Between a planetary gearbox and a NEMA 34 motor sits this adapter, 2,000 a year, within 100 mm square. Its datum is the end of the gearbox housing, z = 0, 80 mm across. A flange collar, 75.95 mm across, stands out to z = 15 and has four M5 threads on a 60 mm circle, turned 22.5 degrees, for M5 x 16 cap screws. The motor's face comes at z = 35.5, with a 73 mm pilot and M5 screws on a 69.6 mm square. Inside, a shaft clamp turns from z = 17 to 31, and its screw head sweeps a 48 mm circle. That M6 screw lies at z = 24, 15.5 mm off the axis, and is tightened from one side with a 5 mm key; a soft push-in plug for an 8 mm hole, head 11 x 1.2 mm, closes the way in to IP54. The motor's reaction reaches 36 N m. Other motors will need other versions.

Since each motor size needs its own version, I mill it from an aluminium 6061-T6 block and bore it, with no casting tool to pay for. It is 90 mm square, with corners rounded to a 116 mm circle, which leaves about 6 mm outside the motor's threads.

A 4.5 mm web seats on the collar's end at z = 15. The body starts at z = 0.2, so it can't touch the housing first and sit askew. The web's 50 mm bore is wider than the turning screw head's 48 mm circle, and the web still supports the four cap screws' heads fully. Behind it an 83 mm chamber leaves 3.5 mm of wall at the flats.

The motor's pilot enters a 73.03 mm bore, 4 mm long. Its M5 threads are blind, 13.5 mm long. On one side an 8 mm hole lines up with the clamp screw. Its 11.5 mm counterbore sinks the plug's head flush, and a notch 3 mm wide and 2 mm deep lets a blade under it.

The model, in CadQuery:

```python
"""Motor adapter. z = 0 lies in the housing's end face. The hole on -x lets a key reach the clamp screw."""

import math
import cadquery as cq

BODY_L = 60  # mounting face to adapter
ADAPTER_W = 90
ADAPTER_L = 35.5
CORNER_D = 116  # the adapter's corners lie on a circle
MOTOR_AT = BODY_L + ADAPTER_L
EDGE = 0.3  # broken edges
LEAD = 0.5  # lead-in of seats and bores
ROOT = 0.5  # radius at the foot of a shoulder
POINT = 118  # drill point
PITCH = {4: 0.7, 5: 0.8, 6: 1.0, 55: 1.0}
CLEAR = {5: 5.5, 6: 6.6}
COLLAR_D, COLLAR_L = 76, 15
TIE_M = 5
TIES = 4
TIE_CIRCLE = 60
TIE_TURN = 22.5
CLAMP_END = MOTOR_AT - 4.5  # nothing that turns reaches into the motor's pilot recess
CLAMP_W = 14
CLAMP_OFFSET = 15.5
CLAMP_AT = CLAMP_END - CLAMP_W
CLAMP_SCREW_AT = CLAMP_AT + CLAMP_W / 2
SEAM = 0.2  # the adapter seats on the input flange, clear of the housing
WEB_T, WEB_BORE, CHAMBER_D, CHAMBER_R = 4.5, 50, 83, 1
PILOT_D, PILOT_L = 73.03, 4  # NEMA 34 pilot
MOTOR_M, MOTOR_SQUARE, MOTOR_THREAD, MOTOR_DRILL = 5, 69.6, 13.5, 16  # NEMA 34 hole pattern
ACCESS_D, PLUG_SEAT_D = 8, 11.5
NOTCH_W, NOTCH_DEPTH, NOTCH_FROM, NOTCH_TO = 3, 2, 4.6, 10  # lets a blade under the plug's head
PLUG_HEAD_T = 1.2


def point_length(d, angle=POINT):
    return d / 2 / math.tan(math.radians(angle / 2))


def tapped_hole(m, thread, drilled):
    """A blind thread down from z = 0: the major diameter, then the tap drill and its point."""
    core = m - PITCH[m]
    steps = [(0, 0), (m, 0), (m, -thread), (core, -thread), (core, -drilled), (0, -drilled - point_length(core))]
    return (
        cq.Workplane("XZ")
        .polyline([(d / 2, z) for d, z in steps])
        .close()
        .revolve(360, (0, 0, 0), (0, 1, 0))
        .val()
    )


def polar(r, degrees):
    return r * math.cos(math.radians(degrees)), r * math.sin(math.radians(degrees))


def circle_of(diameter, count, first=0):
    return [polar(diameter / 2, first + 360 * k / count) for k in range(count)]


TIE_SPOTS = circle_of(TIE_CIRCLE, TIES, TIE_TURN)
MOTOR_SPOTS = circle_of(MOTOR_SQUARE * math.sqrt(2), 4, 45)
WEB_TO = COLLAR_L + WEB_T
PILOT_FROM = ADAPTER_L - PILOT_L
ACCESS_Z = CLAMP_SCREW_AT - BODY_L

collar = (
    cq.Workplane("XY", origin=(0, 0, SEAM))
    .circle(COLLAR_D / 2)
    .extrude(COLLAR_L - SEAM)
    .faces(">Z")
    .edges()
    .fillet(ROOT)
)
chamber = (
    cq.Workplane("XY", origin=(0, 0, WEB_TO))
    .circle(CHAMBER_D / 2)
    .extrude(PILOT_FROM - WEB_TO)
    .edges("%CIRCLE")
    .fillet(CHAMBER_R)
)
pilot = cq.Workplane("XY", origin=(0, 0, PILOT_FROM)).circle(PILOT_D / 2).extrude(PILOT_L)

adapter = (
    cq.Workplane("XY", origin=(0, 0, SEAM))
    .circle(CORNER_D / 2)
    .extrude(ADAPTER_L - SEAM)
    .intersect(cq.Workplane("XY").box(ADAPTER_W, ADAPTER_W, ADAPTER_L, centered=(True, True, False)))
    .faces("<Z or >Z")
    .edges()
    .chamfer(EDGE)
    .cut(collar)
    .cut(chamber)
    .cut(pilot)
    .faces("<Z or >Z")
    .edges("%CIRCLE")
    .filter(lambda e: e.radius() < ADAPTER_W / 2)
    .chamfer(LEAD)
)

adapter = (
    adapter.copyWorkplane(cq.Workplane("XY"))
    .circle(WEB_BORE / 2)
    .cutThruAll()
    .pushPoints(TIE_SPOTS)
    .circle(CLEAR[TIE_M] / 2)
    .cutThruAll()
)

motor_hole = tapped_hole(MOTOR_M, MOTOR_THREAD, MOTOR_DRILL)
adapter = (
    adapter.copyWorkplane(cq.Workplane("XY", origin=(0, 0, ADAPTER_L)))
    .pushPoints(MOTOR_SPOTS)
    .cutEach(lambda loc: motor_hole.moved(loc))
)

access = cq.Plane(origin=(-ADAPTER_W / 2, CLAMP_OFFSET, ACCESS_Z), xDir=(0, 0, -1), normal=(-1, 0, 0))
adapter = (
    adapter.copyWorkplane(cq.Workplane(access))
    .cboreHole(ACCESS_D, PLUG_SEAT_D, PLUG_HEAD_T, (ADAPTER_W - WEB_BORE) / 2)
    .pushPoints([((NOTCH_FROM + NOTCH_TO) / 2, 0)])
    .slot2D(NOTCH_TO - NOTCH_FROM, NOTCH_W)
    .cutBlind(-NOTCH_DEPTH)
)

result = adapter
```
